This block holds one end of a roof-lifting screw; the same block serves both ends, so four a year. Datum: the screw's axis and the block's inner face, towards the nut.

Bearing 7204 (20 × 47 × 14) sits 1.5 mm in from that face, behind a 28 mm collar. Next comes a coupling, 39 across and 38 long, that ends 4 mm short of the gear motor. Its clamp screw lies 9 mm from the motor's face and 10 mm beside the axis. The motor has a 41.9 mm spigot and M6 screws at (28, 28) and (−28, −28).

The block stands on a slotted profile 40 mm from the axis. The slot runs 48 mm to one side and takes M8; a 5 mm pin stands 8 mm proud of the profile, 35 mm to that side and 30 mm from the datum face. An M8 × 1 switch must watch the nut from 48 mm on the other side. Thrust is 2.5 kN, 3.75 kN at peak.

Bearing, coupling and gap add up to 15.5 + 38 + 4 = 57.5 mm, so the block is 60 mm long and houses the coupling too. It is milled from 6061: four a year don't justify a casting, and the bearing seat has to be bored anyway.

The seat is 46.98 mm, a light press, and 15.5 mm deep. Behind it a 42 mm bore clears the coupling and centres the motor's spigot. The shoulder left between them has 348 mm², so peak thrust presses it with 10.8 MPa.

The outline is 116 × 80 mm. The width covers the M8 heads on one side and the switch on the other; the height puts the axis 40 mm over the profile. Two holes for M8 run right through. A blind 5 mm hole meets the pin, which takes the thrust that the slot nuts would hold only by friction. The far block stands the other way up, so both 116 × 60 mm faces have that hole. A 6 mm cross hole lets a key reach the coupling's clamp screw when a motor is changed.

With its stepped bore alone the block couldn't be screwed down or pinned, nor take its motor and switch. Its other holes, in the program's axes, are:

- two 9 mm holes through the height at x = 48, z = 11 and 49;
- a 5 mm hole, 8.5 mm deep, at x = 35, z = 30 in each of the two faces;
- a 6 mm hole through the height at x = −10, z = 9;
- two M6 threads, 12 mm deep, in the motor's face at (28, 28) and (−28, −28);
- an M8 × 1 thread, 16 mm deep from the nut's side, at x = −48, y = 0, with an 8.5 mm bore behind it for the switch's body.

The part in build123d (millimetres):

```python
"""Bearing block 25.

The origin is the screw's axis in the motor's face. z runs towards the nut, so the brief's datum face is at z = 60;
x points to the slot's side, and y away from the profile at the motor's end.
"""

from collections import defaultdict, namedtuple
from build123d import *

UNDER = (Align.CENTER, Align.CENTER, Align.MAX)
PITCH = {4: 0.7, 5: 0.8, 6: 1, 8: 1.25, 10: 1.5, 12: 1.75, 16: 2}
TAP_DRILL = {4: 3.3, 5: 4.2, 6: 5, 8: 6.8, 10: 8.5, 12: 10.2, 16: 14}
THREADS = {"tap": {d: (PITCH[d], TAP_DRILL[d]) for d in PITCH}, "fine": {8: (1, 7), 12: (1.5, 10.5), 22: (1, 21)}}  # pitch and tap drill; switches and glands have fine threads
Kit = namedtuple("Kit", "lead bearing through half_w half_h length foot foot_screw coupling_d coupling_l motor_d motor_holes screw "
                        "nut_d nut_l flange_d flange_t nut_holes mount mount_screw collar switch_l")
KIT = {
    12: Kit(3, "728", 21, 31, 20, 40, 25, 5, 19, 24, 36, 15.5, 4, 18, 25, 35, 5, 13.5, 12, 5, 12, 50),
    16: Kit(4, "7200", 26, 39, 25, 48, 32, 6, 25, 30, 45, 19.5, 5, 24, 25, 44, 6, 17, 16, 6, 16, 60),
    25: Kit(5, "7204", 42, 58, 40, 60, 48, 8, 39, 38, 63, 28, 6, 40, 45, 62, 10, 25.5, 30, 10, 28, 75),
}
BEARING = {"728": (8, 24, 8), "7200": (10, 30, 9), "7204": (20, 47, 14), "6003": (17, 35, 10)}
BEARING_PRESS = 0.02
COLLAR_T = 1.5  # the journals lie inside the roots of Tr12x3 (8.5) and Tr16x4 (11.5), DIN 103; a hardened collar makes the shoulder whole
# One hole of a series: "clear", "blind", "tap" or "fine"; the drill goes on to "drilled" if it is blind.
ScrewHole = namedtuple("ScrewHole", "kind d depth drilled at out")
HOLES = defaultdict(list)
HOLES["Bearing block 25"] = [
    *(ScrewHole("clear", 9, 80, 0, (48, 40, z), (0, 1, 0)) for z in (11, 49)),  # M8 into the profile's slot
    *(ScrewHole("blind", 5, 8.5, 8.5, (35, 40 * k, 30), (0, k, 0)) for k in (-1, 1)),  # the profile's pin, whichever way up the block stands
    ScrewHole("clear", 6, 80, 0, (-10, 40, 9), (0, 1, 0)),  # the key's way to the coupling's clamp screw
    *(ScrewHole("tap", 6, 12, 14, (28 * k, 28 * k, 0), (0, 0, -1)) for k in (-1, 1)),  # the motor's screws
    ScrewHole("fine", 8, 17, 20, (-48, 0, 60), (0, 0, 1)),  # the switch's thread runs 1 mm into the bore behind it
    ScrewHole("blind", 8.5, 44, 44, (-48, 0, 0), (0, 0, -1)),  # that bore, for the switch's body
]
DRILL_POINT = 0.3


def screw_holes(piece):
    """Cuts the piece's hole series into the part that is being built."""
    series = defaultdict(list)
    for hole in HOLES[piece]:
        series[(*hole[:4], hole.out)].append(Plane(hole.at, z_dir=hole.out))
    for (kind, d, depth, drilled, _), mouths in series.items():
        with Locations(mouths):
            if kind == "flush":
                Cone(d / 2 - depth, d / 2, depth, align=UNDER, mode=Mode.SUBTRACT)
            else:
                Cylinder(d / 2, depth, align=UNDER, mode=Mode.SUBTRACT)
            if drilled:
                drill = THREADS[kind][d][1] if kind in THREADS else d
                Cylinder(drill / 2, drilled, align=UNDER, mode=Mode.SUBTRACT)
                with Locations((0, 0, -drilled)):
                    Cone(0, drill / 2, DRILL_POINT * drill, align=UNDER, mode=Mode.SUBTRACT)


size = 25

kit = KIT[size]
_, outside, width = BEARING[kit.bearing]
with BuildPart() as part:
    with BuildSketch():
        RectangleRounded(2 * kit.half_w, 2 * kit.half_h, 2)
    extrude(amount=kit.length)
    with Locations((0, 0, kit.length)):
        CounterBoreHole(kit.through / 2, (outside - BEARING_PRESS) / 2, width + COLLAR_T)
    chamfer(part.faces().sort_by(Axis.Z)[-1].inner_wires()[0].edges(), 0.5)
    screw_holes(f"Bearing block {size}")

result = part.part
```
